A ball screw drives a leg joint of a walking exoskeleton. This piece rides on a linear guide and passes the nut's push to two links, one on each side.

Datum: the screw's axis at the height of the links' pivots. x runs along the joint's axis, y toward the guide, z along the screw.

- Nut: nose M18 × 1, 10 mm long, with its shoulder at z = 7.
- Guide block: mounting face at y = 14, 27 mm wide, four M3 threads at x ±10, z ±10.
- Links: bushes of 10 mm bore, 5 mm long, centred at x ±14.7. They swivel under load.
- The nut must see no bending moment from the links.
- Housing walls stand at x ±17.5.
- Load: 3.8 kN along the screw; up to 7.0 kN along the two links together, when they lean 57° from the screw with the hip fully bent.
- 280 a year.

If the nut is to see no moment, the links must pull on the screw's own axis. So I put a trunnion on each side of the nut's thread, in one piece with the body.

Each trunnion takes half of 7.0 kN, 2.7 mm from its root: 3,500 × 2.7 / 98 = 96 MPa in bending. That is light work for 7075-T6, and the piece can be milled from solid. The trunnions are 9.98 mm thick and anodised, best in the hard grade, because the bushes run straight on them. They end at x ±17, half a millimetre from the walls.

The body is 24 mm wide, which leaves 3 mm beside the M18 thread. Toward the guide it spreads into a flange 27 × 28 mm and 3 mm thick, with four 3.4 mm holes. The body itself is only 14 mm high, so the screw heads find room above and below it.

CAD program (FreeCAD, mm):

```python
"""Carriage. Its trunnions lie on the screw's axis, so that the nut takes no moment."""

import FreeCAD as App
import Part
from FreeCAD import Vector

SIDES = {1: "left", -1: "right"}
PIN_D = 10
CARRIAGE_HALF, CARRIAGE_SIDE, CARRIAGE_FOOT, CARRIAGE_BACK, TRUNNION_LEAD = 7, 12, 11, 14, 0.5
NOSE_D = 18
GUIDE_PITCH = 20
PIN_HALF = 17
X, Y, Z = Vector(1, 0, 0), Vector(0, 1, 0), Vector(0, 0, 1)
CLEAR = {3: 3.4, 4: 4.5, 5: 5.5, 6: 6.6, 8: 9}


def block(x0, x1, y0, y1, z0, z1):
    return Part.makeBox(x1 - x0, y1 - y0, z1 - z0, Vector(x0, y0, z0))


GUIDE_HOLES = [(x * GUIDE_PITCH / 2, z * GUIDE_PITCH / 2) for x in SIDES for z in SIDES]

body = block(-CARRIAGE_SIDE, CARRIAGE_SIDE, -13, CARRIAGE_BACK, -CARRIAGE_HALF, CARRIAGE_HALF)
plate = block(-13.5, 13.5, CARRIAGE_FOOT, CARRIAGE_BACK, -14, 14)
pin = Part.makeCylinder((PIN_D - 0.02) / 2, 2 * PIN_HALF, Vector(-PIN_HALF, 0, 0), X)
pin = pin.makeChamfer(TRUNNION_LEAD, [e for e in pin.Edges if isinstance(e.Curve, Part.Circle)])
part = body.multiFuse([plate, pin]).removeSplitter()

holes = [Part.makeCylinder(NOSE_D / 2, 2 * CARRIAGE_HALF, Vector(0, 0, CARRIAGE_HALF), -Z)]  # M18 x 1
for x, z in GUIDE_HOLES:
    holes.append(Part.makeCylinder(CLEAR[3] / 2, CARRIAGE_BACK - CARRIAGE_FOOT, Vector(x, CARRIAGE_BACK, z), -Y))

result = part.cut(holes).removeSplitter()
Part.show(result)
```
